The upper arm of a toy robot needs a rigid length between the shoulder's servo and the fork that holds the elbow.

Measure from the centre of the servo's tail face: x toward the elbow, y across, z to the rear.
- The tail face is 19.5 mm in y and 23.2 in z. Both covers have corner recesses, 1.3 mm deep, with 1.6 mm screws at x -2, y ±7.75.
- The fork's base lies square to x at x 21.5, centred on z 2.4. It has a recess 9.1 (z) x 18.1 (y) mm, 1.6 deep, and two 2 mm screws at y ±6 that reach 2.4 mm past the base.
- A cable clamp, 6 x 16 mm, sits on the rear face at x 8.5, held by one 2 mm screw that reaches 4 mm in.
- A child may pull with 20 N at the fist, 100 mm from the tail face, in any direction.

Both arms use the same piece: 60,000 a year, for dry rooms.

A closed box is the lightest stiff shape over 21.5 mm. It tapers from the servo's full section to 19 × 18.5 mm at the elbow, with 1.5 mm walls and a 2.4 mm end wall that takes the fork's screws. A 9 × 18 mm key on that wall fits the fork's recess and carries the shear.

The weak place is the servo end, not the box. The pull makes 20 × 0.1 = 2.0 N m at the tail face. Across the screws' 15.5 mm that is 130 N a side, 65 N for each of the four tabs. With 1.75 × 1.3 mm left beside the hole, a tab sees about 28 MPa, which is why the piece is moulded in PA6-GF30.

Inside the rear wall a rib backs the clamp's screw, giving it 3.8 mm of plastic to hold in, against the wall's 1.5 mm. The front has a small cross slot near the elbow.

The part in build123d (millimetres):

```python
"""Arm link. The origin is on the shoulder servo's output axis, so the centre of the tail face is at x 26.5, z -1.4; the axes run as in the brief."""

import math
from functools import cache
from build123d import *

UPPER_ARM = 68.5
ELBOW_BACK = 1
DRAFT = 0.6
NOSE = -8.5
TAIL = 26.5
HALF = 9.75
BACK = -13
TOP = 10.2
CENTRE = (NOSE + TAIL) / 2
CORNER_IN = 2
RECESS = 1.3
TAB_R = 1.7
CORNERS = [(x, s * (HALF - CORNER_IN)) for x in (NOSE + CORNER_IN, TAIL - CORNER_IN) for s in (1, -1)]
CASE_CLEAR = 1.8
YOKE_REACH = 20.5
KEY_W = 9
KEY_L = 18
KEY_H = 1.6
KEY_SCREWS = (-6, 6)
LEAD_IN = 0.3
PILOT = 1.6
BRACKET_WALL = 1.5
SEAT_WALL = 2.4
LINK_END, LINK_FRONT = UPPER_ARM - YOKE_REACH, -8.5
LINK_SLOT = (43, 1.8, 6)
CLAMP_X = 35


def plate(x0, x1, y0, y1, r=0):
    with BuildSketch() as sketch:
        with Locations(((x0 + x1) / 2, (y0 + y1) / 2)):
            RectangleRounded(abs(x1 - x0), abs(y1 - y0), r) if r else Rectangle(abs(x1 - x0), abs(y1 - y0))
    return sketch.sketch


def discs(d, spots=((0, 0),)):
    with BuildSketch() as sketch:
        with Locations(*spots):
            Circle(d / 2)
    return sketch.sketch


def outline(points, r=0):
    """A polygon; r is one corner radius, or one for each corner."""
    radii = list(r) if isinstance(r, (list, tuple)) else [r] * len(points)
    corners = list(zip(points, radii))
    if sum(a[0] * b[1] - a[1] * b[0] for a, b in zip(points, [*points[1:], points[0]])) < 0:
        corners.reverse()
    with BuildSketch() as sketch:
        Polygon(*[point for point, _ in corners], align=None)
        for point, radius in corners:
            if radius:
                fillet(sketch.vertices().sort_by_distance((*point, 0))[0], radius)
    return sketch.sketch


def pad(sketch, start, end, draft=0, on=Plane.XY, mode=Mode.ADD):
    """Extrudes a sketch from one level of a plane to another, narrowing by the draft."""
    extrude(on.offset(start) * sketch, amount=abs(end - start), dir=on.z_dir * math.copysign(1, end - start), taper=draft, mode=mode)


def pocket(sketch, start, end, draft=0, on=Plane.XY):
    pad(sketch, start, end, draft, on, Mode.SUBTRACT)


SIDE = Plane.YZ  # sketches in y and z; levels are x


def corner(x, y, r, out_x=0.0, out_y=0.0):
    """The patch from a corner screw out to the case's edges: a recess in a cover, or a bracket's tab."""
    sx, sy = math.copysign(1, x - CENTRE), math.copysign(1, y)
    x0, x1, y0, y1 = x - sx * r, x + sx * (CORNER_IN + out_x), y - sy * r, y + sy * (CORNER_IN + out_y)
    return outline([(x0, y0), (x1, y0), (x1, y1), (x0, y1)], [r, 0, 0, 0])


LINK_SEAT = Plane((LINK_END, 0, ELBOW_BACK), (0, 0, 1), (1, 0, 0))


def tabs(corners, out_x=0.0, out_y=0.0, on=Plane.XY):
    """Tabs that lie in a servo's corner recesses, under its screws."""
    for floor, face in ((BACK + RECESS, BACK), (TOP - RECESS, TOP)):
        for x, y in corners:
            pad(corner(x, y, TAB_R, out_x, out_y), floor, face, on=on)
        pocket(discs(CASE_CLEAR, corners), floor, face, on=on)


def key(seat, depth):
    """The key that a yoke's base sits on, with the pilots for its two screws."""
    pad(plate(-KEY_W / 2, KEY_W / 2, -KEY_L / 2, KEY_L / 2, 2), 0, KEY_H - LEAD_IN - 0.05, on=seat)
    pad(plate(-KEY_W / 2, KEY_W / 2, -KEY_L / 2, KEY_L / 2, 2), KEY_H - LEAD_IN - 0.05, KEY_H - 0.05, 45, on=seat)
    pocket(plate(-3, 3, -3.4, 3.4, 1), KEY_H, 0, on=seat)
    pocket(discs(PILOT, [(0, y) for y in KEY_SCREWS]), KEY_H, -depth, on=seat)


def link_body(inset):
    sections = [(TAIL, HALF, BACK, TOP), (LINK_END - (SEAT_WALL if inset else 0), HALF - 0.25, LINK_FRONT, TOP - 0.25)]
    with BuildPart() as body:
        loft([SIDE.offset(x) * plate(inset - half, half - inset, front + inset, back - inset, 0.8) for x, half, front, back in sections])
    return body.part


@cache
def make_arm_link():
    with BuildPart() as link:
        add(link_body(0))
        add(link_body(BRACKET_WALL), mode=Mode.SUBTRACT)
        tabs(CORNERS[2:], out_y=-0.15)
        key(LINK_SEAT, SEAT_WALL)
        pad(plate(-1.9, 1.9, TOP - 4, TOP - 1), LINK_END - 1, TAIL, DRAFT, SIDE)  # takes the lead clamp's screw
        pocket(discs(PILOT, [(CLAMP_X, 0)]), TOP, TOP - 5)
        x, long, wide = LINK_SLOT
        pocket(plate(x - long / 2, x + long / 2, -wide / 2, wide / 2, 0.5), BACK, LINK_FRONT + BRACKET_WALL)
    return link.part


result = make_arm_link()
```
